A sliding nut inside the hollow swivel shaft of a robot thumb. A screw draws it down, and it pulls the link that closes the thumb.

- Datum: the link's pin axis with the thumb open, z up along the shaft.
- Shaft: steel, 5 mm bore from z = −27.1 to +3.3, 7 mm outside. Two opposite slots, 2.05 mm wide, follow the pin's travel. A third, 2.3 mm wide from z = −9.7 to +5.4 and square to them, lets the link out on the side it pulls towards.
- Screw: M3 × 0.5 stainless, tip at z = −13.6, up to 48 N mm.
- Stroke: 8.9 mm downward.
- Link: 2 mm thick, eye radius 2. When open it leans 54° from the axis.
- Pin: hardened roller, 2 × 6.8. It goes in by hand, through the shaft, once the nut is in place.
- Pull 200 N; the leaning link adds 280 N sideways.
- Must not rotate. Greased, dry.
- 300 a year.

Sideways load is larger than the pull here, so the whole body is the bearing: a plain cylinder of phosphor bronze, 4.96 mm across in the 5 mm bore. It is turned and tapped from bar, then forked.

There is no room for a guide head. The pin does that job: its ends stand out into the shaft's two opposite slots and stop the nut turning. Since the pin is fitted by hand inside the shaft, its hole is 2.01 mm, a slip fit.

Length is set by the bore. At full stroke only 18.3 mm remains below the pin, and the body uses 18.0 of it; 2.2 mm stands above. With the thumb open the screw is 4.4 mm in, which gives about 10 MPa on the threads at 200 N. Closed, it is 13.2 mm in, so the thread is 14.6 mm deep. The tap drill goes 16 mm deep, 0.3 mm past the fork's floor. Stopped two pitches beyond the thread, at 15.6 mm, it would leave a 0.1 mm skin under the fork, which would tear into a loose flake.

A fork 2.2 mm wide holds the link. Its cheeks beside the pin hole are the weakest section, at roughly 200 N / 3.5 mm² = 57 MPa.

The part in CadQuery (millimetres):

```python
"""Thumb plunger. z = 0 is its lower end; the pin's axis, the brief's datum, lies at z = 18."""

import cadquery as cq

LINK_PIN_D = 2
EYE_LEAD_IN = 0.2
PIN_SLIP = LINK_PIN_D + 0.01  # for a pin that is pushed in by hand
LINK_T = 2
PLUNGER_HEAD, PLUNGER_PLAY, FORK_PLAY, FORK_DEEP = 2.2, 0.04, 0.2, 4.5
D, LENGTH = 5, 20.2
SCREW, PITCH = 3, 0.5
THREAD, DRILL = 14.6, 16  # the drill runs through into the fork
FORK = LINK_T + FORK_PLAY
LEAD_IN = 0.3

r, top = (D - PLUNGER_PLAY) / 2, LENGTH
pin_z = top - PLUNGER_HEAD

plunger = (
    cq.Workplane("XY")
    .circle(r)
    .extrude(top)
    .edges("%CIRCLE")
    .chamfer(LEAD_IN)
    .cut(cq.Workplane("XY").circle(SCREW / 2).extrude(THREAD))
    .cut(cq.Workplane("XY").circle((SCREW - PITCH) / 2).extrude(DRILL))
)

# The fork's slot, with a lead-in at its mouth
slot = (
    cq.Workplane("XZ")
    .polyline([
        (-FORK / 2, top - FORK_DEEP),
        (FORK / 2, top - FORK_DEEP),
        (FORK / 2, top - EYE_LEAD_IN),
        (FORK / 2 + EYE_LEAD_IN, top),
        (-FORK / 2 - EYE_LEAD_IN, top),
        (-FORK / 2, top - EYE_LEAD_IN),
    ])
    .close()
    .extrude(D, both=True)
)
plunger = plunger.cut(slot)

# The pin's hole, with a lead-in at each end
pin_hole = cq.Workplane("YZ", origin=(0, 0, pin_z)).circle(PIN_SLIP / 2).extrude(D, both=True)
plunger = plunger.cut(pin_hole)
for side in (-1, 1):
    lead_in = cq.Solid.makeCone(
        PIN_SLIP / 2 + LEAD_IN,
        PIN_SLIP / 2 - 0.1,
        LEAD_IN + 0.1,
        pnt=cq.Vector(side * r, 0, pin_z),
        dir=cq.Vector(-side, 0, 0),
    )
    plunger = plunger.cut(cq.Workplane(obj=lead_in))

result = plunger
```
